The lower cymbal of a hi-hat rests on this part, at the top of the column. Datum: the column tube's top end.

1. The tube is 19 mm outside with a 17 mm bore. A 3 mm pin, 11 mm below its end, holds the two together.
2. A 7 mm rod slides through the centre and must neither rattle nor touch the cymbal.
3. The cymbal has a 12.7 mm hole. It lies on a felt, 46 mm across and 10 mm thick, over a steel washer 50 x 13 x 1.5 mm.
4. An M5 thumb screw, 20 mm off centre, pushes the washer up on one side to tilt the cymbal. It runs in a lock nut, 8 mm across flats and 6.2 mm high, that must not turn or drop.
5. A stamp on the pedal is taken as 300 N downward.

Used indoors, 10,000 a year.

Dish, rod guide and nut seat come in one PA6 moulding, which runs quietly on the rod.

A spigot, 16.7 mm across and 16 mm long, enters the tube and is drilled for the pin. The pin only retains it: a shoulder sits on the tube's end and takes 300 N on 56 mm², or 5.3 MPa.

The dish is 61 mm across, with its floor 6.5 mm above the tube and a rim round the washer. Twelve ribs, 2 mm thick, carry the floor back to the shoulder.

The central sleeve is 11.8 mm outside, so the cymbal drops over it with 0.9 mm of play. It rises to 31 mm, which is 13 mm above the felt, and keeps the rod off the cymbal. Its tip tapers to guide the hole. The bore is 7.4 mm at the top and widens downward for the core.

The nut presses into a hexagonal pocket from above. Lifting the washer pushes it down onto the pocket's floor.

The part in FreeCAD (millimetres):

```python
"""Seat cup."""

import math

import FreeCAD as App
import Part
from FreeCAD import Vector

UPPER_D = 19
GUIDE_D = 7.4
M5_CLEAR = 5.5
DRIVE_PIN_D = 3
DRIVE_PIN_LEN = 5
DRAFT = 1
ROUND = 0.8
CUP_D, CUP_UNDER, CUP_FLOOR, CUP_RIM, CUP_FLARE = 61, 3, 6.5, 11, 3
CUP_SPIGOT, CUP_SPIGOT_LEN, CUP_SLEEVE_D, CUP_TOP, CUP_TIP = 16.7, 16, 11.8, 31, 4
CUP_RIBS, CUP_RIB_W = 12, 2
SEAT_PIN_DROP = 11
TILT_R = 20
TILT_NUT_H = 6.2
EDGE = 0.5


def turned(*profile):
    """Corners are (r, z), or (r, z, radius) where they are rounded."""
    points = [Vector(corner[0], 0, corner[1]) for corner in profile]
    edges, ends = [], []
    for i, corner in enumerate(profile):
        point = start = end = points[i]
        if len(corner) == 3:
            radius = corner[2]
            back = (points[i - 1] - point).normalize()
            ahead = (points[(i + 1) % len(points)] - point).normalize()
            half = back.getAngle(ahead) / 2
            start = point + back * (radius / math.tan(half))
            end = point + ahead * (radius / math.tan(half))
            middle = point + (back + ahead).normalize() * (radius / math.sin(half) - radius)
            edges.append(Part.Arc(start, middle, end).toShape())
        ends.append((start, end))
    for (_, start), (end, _) in zip(ends, ends[1:] + ends[:1]):
        edges.append(Part.LineSegment(start, end).toShape())
    section = Part.Face(Part.Wire(Part.sortEdges(edges)[0]))
    return section.revolve(Vector(0, 0, 0), Vector(0, 0, 1), 360)


def cup_moulding():
    rim, hollow, floor = CUP_D / 2, CUP_SPIGOT / 2 - 2, CUP_FLOOR - TILT_NUT_H
    cup = turned((hollow + 0.3, -CUP_SPIGOT_LEN), (CUP_SPIGOT / 2 - 0.15, -CUP_SPIGOT_LEN), (CUP_SPIGOT / 2, 0),
                 (UPPER_D / 2, 0), (UPPER_D / 2 + 0.1, CUP_UNDER, ROUND), (rim - CUP_FLARE, CUP_UNDER), (rim, CUP_RIM - 1.2), (rim, CUP_RIM),
                 (rim - 2.3, CUP_RIM), (rim - CUP_FLARE - 1.2, CUP_FLOOR, ROUND), (CUP_SLEEVE_D / 2, CUP_FLOOR, EDGE),
                 (CUP_SLEEVE_D / 2 - 0.2, CUP_TOP - CUP_TIP), (GUIDE_D / 2 + 1, CUP_TOP), (GUIDE_D / 2, CUP_TOP), (GUIDE_D / 2 + 0.3, CUP_UNDER),
                 (hollow, CUP_UNDER, ROUND))

    # ribs under the dish
    corners = [(UPPER_D / 2 - 1, 0), (UPPER_D / 2 + 3, 0), (rim - CUP_FLARE - 1, CUP_UNDER), (UPPER_D / 2 - 1, CUP_UNDER)]
    outline = [Vector(x, -CUP_RIB_W / 2, z) for x, z in corners]
    rib = Part.Face(Part.makePolygon(outline + outline[:1])).extrude(Vector(0, CUP_RIB_W, 0))
    ribs = [rib.rotated(Vector(0, 0, 0), Vector(0, 0, 1), 360 * n / CUP_RIBS) for n in range(CUP_RIBS)]
    cup = cup.multiFuse(ribs).removeSplitter()

    boss_h = CUP_UNDER - (floor - 2)
    boss = Part.makeCone(6.5 - boss_h * math.tan(math.radians(DRAFT)), 6.5, boss_h, Vector(TILT_R, 0, floor - 2))
    # seat of the M5 lock nut: its flats take the torque, its floor the load
    nut_r = 3.96 / math.cos(math.pi / 6)
    hexagon = [
        Vector(TILT_R + nut_r * math.cos(n * math.pi / 3), nut_r * math.sin(n * math.pi / 3), floor)
        for n in range(6)
    ]
    nut = Part.Face(Part.makePolygon(hexagon + hexagon[:1])).extrude(Vector(0, 0, TILT_NUT_H))
    screw = Part.makeCylinder(M5_CLEAR / 2, 2 * CUP_TOP, Vector(TILT_R, 0, -CUP_TOP))
    return cup.fuse(boss).removeSplitter().cut(nut).cut(screw)


# hole for a grooved pin at the back
pin = Part.makeCylinder(DRIVE_PIN_D / 2, DRIVE_PIN_LEN, Vector(0, -CUP_SPIGOT / 2, -SEAT_PIN_DROP), Vector(0, 1, 0))

result = cup_moulding().cut(pin).removeSplitter()
Part.show(result)
```
